This part roofs a patrol robot's hull and carries a sensor tower and payload, about 18 kg, in sun and rain. The datum is on the centre line at the hull's top edge; x runs forward, y sideways. The hull's top spans x = -434 to 429 mm and y = ±139 mm, with a gasket that ends up 2 mm thick and M5 threads at x = -398, 26 and 393, y = ±128. Wall screws down to 49 mm below the edge, with heads 3 mm proud, need shelter. Two rails lie along y = ±113, with M5 screws from below at x = -380, -160, 60 and 280. Three 6 mm cables with plugs pass at the origin. A 22 mm stop button (377, 87), antennas with 20 mm (229, 0) and 16 mm (-380, -52) stems, and beacons at (375, -67) and (-353, 26) stand on top. Each beacon has a cable under its middle and two M4 screws 80 mm apart about it, in line with y at the front and turned 20 degrees anticlockwise from that, seen from above, at the rear. Quantity: 30 a year.

Folds give the stiffness, so the sheet can be thin: 1.9 mm of 5052, about 2.4 kg. The flat top is 290 mm wide. On each side it bends into a bevel and then a skirt, and an end flange folds down at front and rear: six bends in all. The front flange leans out by 16 degrees.

The skirt ends 70 mm below the hull's edge, so it covers the upper wall screws. The rear flange stands 4 mm off the hull and clears the screw heads by little more than 1 mm.

The corners stay unwelded, with seams 0.5 mm open. They hang outside the gasket, and water that enters there runs down outside the hull.

All holes are laser-cut in the flat. The cable hole is 30 mm, so that plugs pass before a slit grommet closes it. White powder coating keeps the sun's heat down.

CAD program (FreeCAD, mm):

```python
"""Lid. z = 0 lies on the ground, 579 mm below the hull's top edge."""

import math
import FreeCAD as App
import Part
from FreeCAD import Vector

SHEET = 3.04
CLEAR = {3: 3.4, 4: 4.5, 5: 5.5, 6: 6.6, 8: 9, 10: 11}
HULL_Y = 139
HULL_TOP = 579
IN_Y = HULL_Y - SHEET
BAR = 16  # square bars in the hull's corners
BAR_Y = IN_Y - BAR / 2
PANEL_HOLE = 22.3
LID_SHEET, LID_R, LID_LOW = 1.9, 3, 509
LID_SPACER = (5.3, 8, 2)
LID_Z = HULL_TOP + LID_SPACER[2] + LID_SHEET
LID_SIDE = [(198, LID_LOW), (186, 555), (145, LID_Z)]  # skirt, bevel, deck
LID_LINE = LID_SIDE + [(-y, z) for y, z in reversed(LID_SIDE)]
LID_FRONT, LID_REAR, LID_LEAN = 433.5, -440, 16
LID_GAP, LID_RELIEF = 0.5, 2  # laser and brake leave the lid's corner seams open
LID_SCREW_X = (-398, 26, 393)
LID_SCREWS = [(x, side * BAR_Y) for x in LID_SCREW_X for side in (-1, 1)]
BEACONS = [(375, -67, 180), (-353, 26, 20)]  # x, y, and the way that the cable nose points
BEACON_SCREWS = 80
BEACON_PORT = 10
STOP_AT, ANTENNA_AT, ANTENNA_HOLE, WHIP_AT, WHIP_HOLE = (377, 87), (229, 0), 20.3, (-380, -52), 16.3
GROMMET_HOLE = 30
RAIL_Y = 113
RAIL_SCREW_X = (-380, -160, 60, 280)  # from below

YZ = App.Rotation(Vector(0, 1, 0), Vector(0, 0, 1), Vector(1, 0, 0), "ZXY")
XZ = App.Rotation(Vector(1, 0, 0), 90)


def polar(radius, angle):
    return radius * math.cos(math.radians(angle)), radius * math.sin(math.radians(angle))


def circle_of(diameter, count, start=0):
    return [polar(diameter / 2, start + 360 * k / count) for k in range(count)]


def rounded(points, radii):
    """The face of a polygon with a radius at each corner, 0 for a sharp one."""
    corners = []
    for k, (p, r) in enumerate(zip(points, radii)):
        if r == 0:
            corners.append((p, None, p))
            continue
        a = (points[k - 1] - p).normalize()
        b = (points[(k + 1) % len(points)] - p).normalize()
        half = a.getAngle(b) / 2
        middle = p + (a + b).normalize() * (r / math.sin(half) - r)
        corners.append((p + a * (r / math.tan(half)), middle, p + b * (r / math.tan(half))))
    edges = []
    for k, (first, middle, last) in enumerate(corners):
        edges.append(Part.LineSegment(corners[k - 1][2], first).toShape())
        if middle is not None:
            edges.append(Part.Arc(first, middle, last).toShape())
    return Part.Face(Part.Wire(edges))


def folded(line, thickness, radius, placement):
    """The section of a sheet that lies left of the line, bent with this inside radius at each corner."""
    points = [Vector(*p) for p in line]
    lefts = [Vector(0, 0, 1).cross(b - a).normalize() for a, b in zip(points, points[1:])]
    mitres = [lefts[0], *((a + b) * (1 / (1 + a.dot(b))) for a, b in zip(lefts, lefts[1:])), lefts[-1]]
    others = [p + m * thickness for p, m in zip(points, mitres)]
    turns = [a.cross(b).z > 0 for a, b in zip(lefts, lefts[1:])]
    point_radii = [0, *(radius + thickness if left else radius for left in turns), 0]
    other_radii = [0, *(radius if left else radius + thickness for left in turns), 0]
    section = rounded(points + others[::-1], point_radii + other_radii[::-1])
    section.Placement = placement
    return section


BEACON_BOLTS = [(x + u, y + v) for x, y, turn in BEACONS for u, v in circle_of(BEACON_SCREWS, 2, turn + 90)]
RAIL_SCREWS = [(x, side * RAIL_Y) for side in (-1, 1) for x in RAIL_SCREW_X]
LID_HOLES = ([(x, y, CLEAR[5]) for x, y in LID_SCREWS + RAIL_SCREWS] + [(x, y, CLEAR[4]) for x, y in BEACON_BOLTS] + [(x, y, BEACON_PORT) for x, y, _ in BEACONS]
             + [(*STOP_AT, PANEL_HOLE), (*ANTENNA_AT, ANTENNA_HOLE), (*WHIP_AT, WHIP_HOLE), (0, 0, GROMMET_HOLE)])
LID_ENDS = [(1, LID_FRONT, LID_LEAN), (-1, LID_REAR, 0)]  # way, x of the top edge, lean


def setback(angle):
    """From the outer corner of a bend in the lid to where the bend starts."""
    return (LID_R + LID_SHEET) * math.tan(math.radians(angle / 2))


LID_FLAT_Y = LID_SIDE[2][0] - setback(math.degrees(math.atan2(LID_Z - LID_SIDE[1][1], LID_SIDE[1][0] - LID_SIDE[2][0])))


def lid_end_outline(lean):
    """An end flange of the lid, below its bend: across, and down its slope from the top edge."""
    slope, start = math.cos(math.radians(lean)), setback(90 - lean)
    skirt, bevel, deck = [Vector(y, (LID_Z - z) / slope, 0) for y, z in LID_SIDE]
    top = deck + (bevel - deck) * (start / bevel.y)
    side = [skirt, bevel, top]
    radii = [0, LID_R + LID_SHEET, 0]
    return rounded(side + [Vector(-p.x, p.y, 0) for p in reversed(side)], radii + radii[::-1])


def lid_side_end(way, x, lean, z):
    """Where the side flanges stop short of an end flange, at the height z."""
    return x + way * ((LID_Z - z) * math.tan(math.radians(lean)) - LID_SHEET / math.cos(math.radians(lean)) - LID_GAP)


lid = folded(LID_LINE, LID_SHEET, LID_R, App.Placement(Vector(-500, 0, 0), YZ)).extrude(Vector(1000, 0, 0))
front, rear = ([Vector(lid_side_end(*end, z), -250, z) for z in (LID_LOW - 2, LID_Z + 2)] for end in LID_ENDS)
span = Part.Face(Part.makePolygon([*front, *reversed(rear), front[0]]))
lid = lid.common(span.extrude(Vector(0, 500, 0)))

for way, x, lean in LID_ENDS:
    start, neck = x - way * setback(90 - lean), LID_FLAT_Y - LID_RELIEF
    lid = lid.cut(Part.makeBox(20, 2 * LID_FLAT_Y, 10, Vector(start + way * 9 - 10, -LID_FLAT_Y, LID_Z - 5)))
    across = Vector(0, way, 0)
    down = Vector(way * math.sin(math.radians(lean)), 0, -math.cos(math.radians(lean)))
    inward = across.cross(down)
    foot = Vector(x, 0, LID_Z) + down * (setback(90 - lean) + 1)
    line = [(foot.x, foot.z), (x, LID_Z), (start - way * 2, LID_Z)]
    bend = folded(line[::way], LID_SHEET, LID_R, App.Placement(Vector(0, -neck, 0), XZ)).extrude(Vector(0, 2 * neck, 0))
    outline = lid_end_outline(lean)
    outline.Placement = App.Placement(Vector(x, 0, LID_Z), App.Rotation(across, down, inward, "ZXY"))
    flange = outline.extrude(inward * LID_SHEET)
    lid = lid.fuse([bend, flange]).removeSplitter()

# round holes: x, y, diameter
holes = [Part.makeCylinder(d / 2, LID_SHEET + 2, Vector(x, y, LID_Z - LID_SHEET - 1)) for x, y, d in LID_HOLES]
lid = lid.cut(holes).removeSplitter()

result = lid
Part.show(result)
```
